This part closes one end of a ball carriage, reverses its balls and distributes grease. y is from the rail's centre, z from a plane 4.6 mm above the bed.
- 3.969 balls pass from y ±10, z 13.4 and 7.2 to bores at ±17, 13.4 and ±16.58, 4.81.
- A separate half spool, radius 2.45, length 5.7, guides each turn's inside; a groove 1 wide, 0.6 deep, along its flat face lets grease past.
- Rail: 20 wide, top at z 13.4, waist 13.
- Block's flat end: 4 mm seats, 2 deep, round M2 holes at ±11, 20.2; M2 holes at ±18.1, 9.2.
- A retainer tongue, 15 wide, z 14.95 to 15.95, enters 1.4; its wiper runs through.
- Side seals run through in dovetails 1.6/2.8, 1 deep, above z 1 at ±12.7.
- Lower retainers, beside the rail's waist from z 1.5 to 6.6, end 0.25 inside the block; the cap keeps them in, with room for a gate stub at ±8.5, 3.4.
- Upper screws also clamp an outer seal plate; without it, the cap stays.
- Grease: M6 x 0.75 at 0, 20.2, optionally from side or top.
- Room: 44 wide, below z 25.4.
- 120,000 a year.

Glass-filled polyamide, injection moulded, gives the curved ball paths and grease channels in one shot. Each turn is a half-ring pocket open to the block, because a closed tunnel could not leave the mould. The pockets are 5.7 mm deep; the cap is 8.5 mm thick, which leaves room to core the outer face and still keep about 1.1 mm behind the balls.

Solid flanks above and below the rail's head lift the balls off it. A round spigot with 0.07 mm of play locates the cap, and an oval one only stops it turning, so the pair cannot bind. The lower screws sit in sunk holes under the seal plate and hold the cap when that is removed.

Grease runs from the port through grooves 1.4 mm wide, which the block's end closes, and past the upper spool through the groove in its flat face, to both turns on each side. The side and top inlets are blind, with about 1 mm left to drill, so an unused one cannot leak.

The model, in FreeCAD:

```python
"""End cap."""

from math import cos, radians, sin, sqrt, tan

import FreeCAD as App
import Part
from FreeCAD import Vector

RAIL_W = 20
RAIL_H = 18
BED_GAP = 4.6
WAIST_Y, WAIST_TOP, WAIST_FOOT = 6.5, 5.6, 2.4
RAIL_GAP = 0.3  # room round the rail
RAIL_TOP = RAIL_H - BED_GAP
BALL_D = 3.969  # 5/32 inch, picked in steps of 0.002 to set the preload
ROW_Y, UPPER_Z, LOWER_Z = RAIL_W / 2, RAIL_TOP, 7.2  # loaded rows
ROWS = [(UPPER_Z, 45, 0), (LOWER_Z, -45, -20)]  # height, contact angle, slope of the turn
RETURN_D = 4.4
TURN_R = 3.5
LEAD_IN, LEAD_IN_ANGLE = 0.25, 30  # every mouth of a ball path is opened by more than a cap can stand off
BOTTOM = 1
LEG_Y = 9.5
ROOF_Z = 16
LAND_Y = ROW_Y + RAIL_GAP  # between the two raceways of a leg
KEY_Z = 3
FOOT_Y, FOOT = 12.7, (1.6, 2.8, 1)  # the side seal's dovetail
DOVETAIL_R = 0.2  # rounds the corners of their heads
SCREW_CLEAR = 2.4
SEAL_SCREW = (11, 20.2)
CAP_SCREW = (18.1, 9.2)
CAP_SCREW_GRIP = 5
CAP_SCREW_SINK = 4.6
SPIGOT_D = 4
SPIGOT_H = 1.8
SPIGOT_PLAY = 0.07
OVAL_SPIGOT_W, PILOT = 3.6, 0.3  # the second spigot only stops the cap turning; chamfer on spigots and tongues
CAP_T, CAP_W, CAP_TOP, CORNER, DRAFT = 8.5, 42.8, 24.4, 2.2, 1
PAD_FOOT_W, PAD_W, PAD_H = 16, 11.6, 0.5
PORT_Z = 20.2
PORT_D = 6
PORT_DEPTH, PORT_BORE = 6.5, 2.5  # all the thread that the cap has room for
TOP_INLET_X, TOP_INLET_D, TOP_INLET_DEPTH = 4.6, 6.2, 0.7
SIDE_INLET_X, SIDE_INLET_Z, SIDE_INLET_D = 3.4, 21.9, 3
SIDE_BOSS_D = 4.7  # a thicker rim, so that it fills
SIDE_INLET_DEPTH, WELL_Y, WELL_D, WELL_DEPTH = 4, 15.4, 2.2, 5  # a thin wall parts inlet and well
CHANNEL_W, CHANNEL_DEPTH, CHANNEL_Z = 1.4, 1.4, 16.9  # grease channel
OUTLET_DEPTH = 3.1  # passes over the flanges of both guides, and feeds both turns alike
SCOOP_Z = LOWER_Z - 0.75  # top of the flank that lifts the lower balls off the rail
NOSE_X = 4  # the noses in the rail's grooves begin square, where the balls have already left the rail
CORING_R = 0.6
CORINGS = [(5.2, [(4.5, 16.6), (8.4, 16.6), (8.4, 23), (4.5, 23)]),  # depth, outline
           (2.4, [(13.6, 20.4), (19.8, 20.4), (19.8, 21.6), (18.4, 23), (13.6, 23)]),
           (5.6, [(13.6, 16.8), (20, 16.8), (20, 19.4), (13.6, 19.4)]),
           (1.7, [(12, 12.6), (19.8, 12.6), (19.8, 15.8), (9.4, 15.8)]),
           (1.7, [(9.4, 3.4), (19, 3.4), (19, 5.7), (14.7, 6.7), (14.7, 11.4), (11.8, 11.4), (11.8, 7.4)])]
GUIDE_R, GUIDE_L, GUIDE_PLAY = 2.45, 5.7, 0.04
PLAY = 0.1
WALL_GAP = 0.05
GATE_ROOM = 0.7
LEAN = 0.1
TONGUE_L = 1.4
TONGUE_W = 1.3
WEB_T = 1
TROUGH_W = 12.4
LOWER_GATE, GATE_WELL_D = (8.5, KEY_Z + 0.4), 1.9  # room in the cap for the stub of a lower retainer's gate
LOWER_FOOT = 1.5  # retainers and caps leave room under this height for the side seal's lip to lift
LEAD_IN_L = LEAD_IN / tan(radians(LEAD_IN_ANGLE))
WEB_TOP = ROOF_Z - WALL_GAP
X_DIR, Y_DIR, Z_DIR = Vector(1, 0, 0), Vector(0, 1, 0), Vector(0, 0, 1)


def both(*points):
    """Points of one side and their mirror images, in order round the section."""
    return [*points, *((-y, z) for y, z in reversed(points))]


def toward(point, length, angle):
    return point[0] + length * cos(radians(angle)), point[1] + length * sin(radians(angle))


CIRCUITS = [App.Placement(Vector(0, y, z), App.Rotation(X_DIR, angle))
            * App.Placement(Vector(0, TURN_R, 0), App.Rotation())
            for z, _, slope in ROWS for y, angle in ((ROW_Y, slope), (-ROW_Y, 180 - slope))]


def outline(points, x, inset=0, radius=0):
    """A closed section at x from counterclockwise points, its sides moved in and its corners rounded."""
    points = [Vector(x, y, z) for y, z in points]
    corners, bends = [], []
    for before, point, after in zip(points[-1:] + points[:-1], points, points[1:] + points[:1]):
        u, v = (point - before).normalize(), (after - point).normalize()
        turn, along = u.cross(v).x, u.dot(v)
        corner = point + (v - u) * (inset / turn)
        corners.append(corner)
        if radius:
            r = radius - inset if turn > 0 else radius + inset
            reach = r * abs(turn) / (1 + along)
            middle = corner + (v - u).normalize() * (r / sqrt((1 + along) / 2) - r)
            bends.append((corner - u * reach, middle, corner + v * reach))
    if not radius:
        return Part.makePolygon(corners + corners[:1])
    edges = []
    for bend, following in zip(bends, bends[1:] + bends[:1]):
        edges.append(Part.Arc(*bend).toShape())
        edges.append(Part.LineSegment(bend[2], following[0]).toShape())
    return Part.Wire(edges)


def tapered(points, x, length, angle, radius=0):
    """A drafted block that starts at x and narrows along its length."""
    inset = abs(length) * tan(radians(angle))
    return Part.makeLoft([outline(points, x, 0, radius), outline(points, x + length, inset, radius)], True, True)


def tapered_pin(point, x, length, r, angle):
    """A drafted round that starts at x and narrows along its length."""
    end_r = r - abs(length) * tan(radians(angle))
    return Part.makeCone(r, end_r, abs(length), Vector(x, *point), Vector(length, 0, 0))


def rail_opening():
    """The rail above the floor, larger all round by its gap, with the room over its feet and the trough."""
    r = BALL_D / 2 - RAIL_GAP
    chord, waist, shift = sqrt(r * r - RAIL_GAP * RAIL_GAP), WAIST_Y + RAIL_GAP, 0.4 * RAIL_GAP
    top, foot_top, trough_y = RAIL_TOP + RAIL_GAP, LOWER_FOOT + LEAN, TROUGH_W / 2 + PLAY
    waist_top = WAIST_TOP - shift
    flank = (LOWER_Z - RAIL_GAP - waist_top) / (ROW_Y - chord - waist)  # slope under the lower groove
    section = both((LEG_Y, 0), (LEG_Y, foot_top), (waist + WAIST_FOOT + shift - foot_top, foot_top),
                   (waist, WAIST_FOOT + shift), (waist, waist_top),
                   (LAND_Y, waist_top + flank * (LAND_Y - waist)), (LAND_Y, top),
                   (trough_y, top), (trough_y, WEB_TOP - WEB_T + PLAY))
    nose_r = r + NOSE_X * tan(radians(DRAFT / 2))
    noses = [tapered_pin(point, NOSE_X, CAP_T - NOSE_X, nose_r, -DRAFT / 2)
             for point in both((ROW_Y, UPPER_Z), (ROW_Y, LOWER_Z))]
    return tapered(section, 0, CAP_T, DRAFT / 2).cut(noses)


def dovetail(neck, head, depth):
    """Widens upward from its neck on the origin, and runs on a little below."""
    flare = (head - neck) / 2 / depth
    return both((neck / 2 - flare * DOVETAIL_R, -DOVETAIL_R), (head / 2, depth))


def clipped(width, top):
    """One side of a plate with clipped corners, from the bottom up."""
    y = width / 2
    return [(y - CORNER, BOTTOM), (y, BOTTOM + CORNER), (y, top - CORNER), (y - CORNER, top)]


def turn_mouth():
    """Leads the balls from a straight into a turn."""
    return Part.makeCone(RETURN_D / 2 + LEAD_IN, RETURN_D / 2 - LEAD_IN, 2 * LEAD_IN_L,
                         Vector(0, TURN_R, 0), X_DIR)


def turn_pocket():
    """The outer wall of a ball turn, with the seats of its guide."""
    r, seat_r, seat_z = RETURN_D / 2, GUIDE_R + GUIDE_PLAY, GUIDE_L / 2 + GUIDE_PLAY
    seats = Part.makePolygon([Vector(x, 0, z) for x, z in (
        (TURN_R, r), (seat_r, r), (seat_r, seat_z), (0, seat_z),
        (0, -seat_z), (seat_r, -seat_z), (seat_r, -r), (TURN_R, -r))])
    wall = Part.Arc(Vector(TURN_R, 0, -r), Vector(TURN_R + r, 0, 0), Vector(TURN_R, 0, r)).toShape()
    pocket = Part.Face(Part.Wire(seats.Edges + [wall])).revolve(Vector(0, 0, 0), Z_DIR, 360)
    return pocket.fuse(turn_mouth())


def cap_hollows():
    """What is open toward the seal: corings for even walls, the screw holes and the port."""
    hollows = [tapered(points, CAP_T, -depth, DRAFT, CORING_R) for depth, points in CORINGS]
    hollows.append(tapered_pin(CAP_SCREW, CAP_T, CAP_SCREW_GRIP - CAP_T, CAP_SCREW_SINK / 2, DRAFT))
    hollows.append(tapered_pin(SEAL_SCREW, CAP_T, -CAP_T - SPIGOT_H, SCREW_CLEAR / 2, DRAFT / 2))
    hollows += [hollow.mirror(Vector(0, 0, 0), Y_DIR) for hollow in hollows]
    hollows.append(Part.makeCylinder(PORT_D / 2, PORT_DEPTH, Vector(CAP_T - PORT_DEPTH, 0, PORT_Z), X_DIR))
    return hollows


def slot(start, end, depth):
    """A piece of grease channel, with round ends about its two points."""
    start, end = Vector(0, *start), Vector(0, *end)
    along = (end - start).normalize() * (CHANNEL_W / 2)
    across = X_DIR.cross(along)
    wire = Part.Wire([
        Part.LineSegment(start - across, end - across).toShape(),
        Part.Arc(end - across, end + along, end + across).toShape(),
        Part.LineSegment(end + across, start + across).toShape(),
        Part.Arc(start + across, start - along, start - across).toShape()])
    return Part.Face(wire).extrude(Vector(depth, 0, 0))


pocket, foot = turn_pocket(), dovetail(*FOOT)
upper, lower = (toward((ROW_Y, z), TURN_R, slope) for z, _, slope in ROWS)
fork, (above, below) = (upper[0], CHANNEL_Z), (toward(lower, GUIDE_L / 2, ROWS[1][2] + way) for way in (90, -90))
channels = [(CHANNEL_DEPTH, [(0, PORT_Z), (SEAL_SCREW[0], CHANNEL_Z), fork, upper]),
            (CHANNEL_DEPTH, [(WELL_Y, SIDE_INLET_Z), fork]), (OUTLET_DEPTH, [upper, above, lower]),
            (CHANNEL_DEPTH, [lower, below])]  # the last is room for the lower guide's gate

cap = tapered(both(*clipped(CAP_W, CAP_TOP), (PAD_FOOT_W / 2, CAP_TOP), (PAD_W / 2, CAP_TOP + PAD_H)),
              CAP_T, -CAP_T, DRAFT / 2)
cap = cap.cut(rail_opening())
for foot_y in (FOOT_Y, -FOOT_Y):
    cap = cap.cut(tapered([(foot_y + y, BOTTOM + z) for y, z in foot], 0, CAP_T, DRAFT / 2, DOVETAIL_R))

# Scoops: the solid flanks above and below the rail's head lift the balls off it
cap = cap.cut(tapered(both((LAND_Y, SCOOP_Z), (LAND_Y, UPPER_Z + RAIL_GAP)), 0, NOSE_X, DRAFT / 2))

# Blind side and top inlets
for side in (-1, 1):
    mouth, inward = Vector(SIDE_INLET_X, side * CAP_W / 2, SIDE_INLET_Z), Vector(0, -side, 0)
    boss_r, inlet_r = SIDE_BOSS_D / 2, SIDE_INLET_D / 2
    cap = cap.fuse(Part.makeCone(boss_r, boss_r + SIDE_INLET_DEPTH * tan(radians(DRAFT / 2)),
                                 SIDE_INLET_DEPTH, mouth, inward))
    cap = cap.cut(Part.makeCone(inlet_r, inlet_r - SIDE_INLET_DEPTH * tan(radians(DRAFT)),
                                SIDE_INLET_DEPTH, mouth, inward))
cap = cap.cut(Part.makeCylinder(TOP_INLET_D / 2, TOP_INLET_DEPTH,
                                Vector(TOP_INLET_X, 0, CAP_TOP + PAD_H - TOP_INLET_DEPTH)))

# Inner face: spigots, ball turns, grease channels and retainer pockets
spigot_r = (SPIGOT_D - SPIGOT_PLAY) / 2
round_spigot = Part.makeCylinder(spigot_r, SPIGOT_H, Vector(-SPIGOT_H, *SEAL_SCREW), X_DIR)
centre = Vector(0, *both(SEAL_SCREW)[1])
oval = Part.Ellipse(centre + Z_DIR * spigot_r, centre + Y_DIR * (OVAL_SPIGOT_W / 2), centre)
oval_spigot = Part.Face(Part.Wire([oval.toShape()])).extrude(Vector(-SPIGOT_H, 0, 0))
for spigot in (round_spigot, oval_spigot):
    tip = [e for e in spigot.Edges if e.CenterOfMass.x < PILOT - SPIGOT_H]
    cap = cap.fuse(spigot.makeChamfer(PILOT, tip))
cap = cap.removeSplitter()
for circuit in CIRCUITS:
    cap = cap.cut(pocket.transformed(circuit.toMatrix()))
for depth, path in channels:
    slots = [slot((side * start[0], start[1]), (side * end[0], end[1]), depth)
             for side in (1, -1) for start, end in zip(path, path[1:])]
    cap = cap.cut(slots[0].multiFuse(slots[1:]).removeSplitter())
for point in both((WELL_Y, SIDE_INLET_Z)):
    cap = cap.cut(tapered_pin(point, 0, WELL_DEPTH, WELL_D / 2, DRAFT))
web_w = TROUGH_W + 2 * (TONGUE_W + PLAY)
cap = cap.cut(Part.makeBox(TONGUE_L + GATE_ROOM, web_w, WEB_T + 2 * PLAY,
                           Vector(0, -web_w / 2, WEB_TOP - WEB_T - PLAY)))
for point in both(LOWER_GATE):
    cap = cap.cut(Part.makeCylinder(GATE_WELL_D / 2, GATE_ROOM, Vector(0, *point), X_DIR))
for hollow in cap_hollows():
    cap = cap.cut(hollow)
cap = cap.cut(Part.makeCylinder(PORT_BORE / 2, CAP_T + 2, Vector(-1, 0, PORT_Z), X_DIR))
for point in both(CAP_SCREW):
    cap = cap.cut(Part.makeCylinder(SCREW_CLEAR / 2, CAP_T + 2, Vector(-1, *point), X_DIR))

result = cap.removeSplitter()
Part.show(result)
```
